Design the upper half of a hollow drone arm; the lower half exists. Use the distance r from the body's centre along the arm, and heights from the seam between the halves, in mm.

The lower half's edge is 8.8 from the centre line at r 32, 8.7 at r 62, 8.3 at r 92 and 7.2 at r 122, where the arm ends. Its screw bosses stop 4 below the seam at r 35.5, 43 and 106. 2 mm thread-forming screws come up through them and reach 1.6 above the seam at the first two and 3.6 at the third.

A soft collar in the body's opening fits a half oval 8.9 high from r 45.5 to 55. The motor pod's socket takes the last 8 mm; at the very tip the top is 4.8 high. Three 1.2 mm wires run the full length. At the root, stay 20 clear of the body's two main axes, which lie at 45 degrees to the arm.

The rotor at r 136 lifts 1.8 N, and a collision pushes it sideways with 29 N. Each drone has four arms, and 2,000 drones are built a year. That makes 8,000 pieces a year.

The collision governs: 29 N at 93 mm beyond the outer root screw is 2.7 N m, against 0.17 N m from lift. Both halves bend sideways about the same centre line, so they share the load without being bonded. With 0.9 mm walls the stress at the root is about 14 MPa, low for PA6-GF30. At 8,000 a year it is injection moulded, with its parting at the seam.

The section is a full half oval that tapers from 9 mm high at the root to 4.8 mm at the tip, as the bending moment does. Three 0.9 mm cross ribs keep it from flattening. They stop 3 mm above the seam and leave the wires their way.

Three bosses hang 4 mm below the seam to meet those of the lower half, so the screws clamp boss on boss and don't pull the thin shell in. Their pilot holes run to 5 mm above the seam, past every screw's tip. The root is cut to a point by the two 45-degree limits, which also lets the wires out.

The model, in CadQuery:

```python
"""Upper half of the arm. x is the distance r from the body's centre, and the seam lies at z = 51."""

import math
import cadquery as cq

SIDES = (1, -1)
DRAFT = 1
PILOT_D = 1.6
BOSS_D = 4.4
ARM_Z, ARM_WALL = 51, 0.9
ARM_ROWS = [(32, 8.8, 9, 7.8), (62, 8.7, 8.8, 7.7), (92, 8.3, 7.6, 7.3), (122, 7.2, 4.8, 6.4)]
OVAL_WEIGHT = 0.9
ROOT_CLEAR, ROOT_SCREWS, TIP_SCREW = 20, (35.5, 43), 106
ARM_BOSS_Z = 47
ARM_PILOT_Z = 56
ARM_RIBS, ARM_RIB_T, ARM_RIB_H = (60, 76, 92), 0.9, 3


def oval_quarter(start, corner, end):
    """An elliptic arc across x whose end tangents meet at corner: a circular arc, stretched and skewed."""
    start, corner, end = cq.Vector(*start), cq.Vector(*corner), cq.Vector(*end)
    c, s = OVAL_WEIGHT, math.sqrt(1 - OVAL_WEIGHT**2)
    middle = (start + end) * 0.5
    u = (corner - middle) * (c / s**2)
    v = (end - start) * (0.5 / s)
    o = middle - u * c
    arc = cq.Edge.makeThreePointArc(cq.Vector(c, -s, 0), cq.Vector(1, 0, 0), cq.Vector(c, s, 0))
    return arc.transformGeometry(
        cq.Matrix([[u.x, v.x, 1, o.x], [u.y, v.y, 0, o.y], [u.z, v.z, 0, o.z]])
    )


def half_oval(x, half, high, z):
    """A full half oval across x, standing on height z; it hangs from there if high is negative."""
    lean = abs(high) * math.tan(math.radians(1.5 * DRAFT))
    quarters = [
        oval_quarter((x, s * half, z), (x, s * (half - lean), z + high), (x, 0, z + high))
        for s in SIDES
    ]
    seam = cq.Edge.makeLine(cq.Vector(x, -half, z), cq.Vector(x, half, z))
    return cq.Wire.assembleEdges([*quarters, seam])


def post(d, z0, z1, draft=DRAFT):
    """A round boss or core pin that is d across at its free end z1 and widens toward its root z0."""
    root = d / 2 + abs(z1 - z0) * math.tan(math.radians(draft))
    return cq.Workplane(
        obj=cq.Solid.makeCone(root, d / 2, abs(z1 - z0), cq.Vector(0, 0, z0), cq.Vector(0, 0, z1 - z0))
    )


def pilot(mouth, end):
    """A drafted core pin for a deep pilot hole."""
    return post(PILOT_D - 0.08, mouth, end, DRAFT * 0.6)


def arm_half(side, grow=0):
    """The solid upper (1) or lower (-1) half of an arm, grown all round."""
    sections = [
        half_oval(x, w + grow, side * ((up if side > 0 else down) + grow), ARM_Z)
        for x, w, up, down in ARM_ROWS
    ]
    return cq.Workplane(obj=cq.Solid.makeLoft(sections))


def arm_body(grow):
    return arm_half(1, grow).union(arm_half(-1, grow))


def arm_shell(side):
    """One half of the hollow arm. Its root is pointed, to stay clear of the body's two main axes and let the wires out."""
    point = ROOT_CLEAR * math.sqrt(2)
    wedge = (
        cq.Workplane("XY", origin=(0, 0, ARM_Z))
        .polyline([(point, 0), (point + 100, -100), (point + 100, 100)])
        .close()
        .extrude(20, both=True)
    )
    return arm_half(side).cut(arm_half(side, -ARM_WALL)).intersect(wedge)


inside = (
    cq.Workplane("XY", origin=(0, 0, ARM_Z + ARM_RIB_H))
    .pushPoints([(r, 0) for r in ARM_RIBS])
    .rect(ARM_RIB_T, 20)
    .extrude(8, taper=-DRAFT / 2)
)
boss = post(BOSS_D - 0.4, ARM_Z + 10, ARM_BOSS_Z).cut(pilot(ARM_BOSS_Z, ARM_PILOT_Z))
for r in (*ROOT_SCREWS, TIP_SCREW):
    inside = inside.union(boss.translate((r, 0, 0)))
inside = inside.intersect(arm_body(-ARM_WALL / 2))

arm = arm_shell(1).union(inside)

result = arm
```
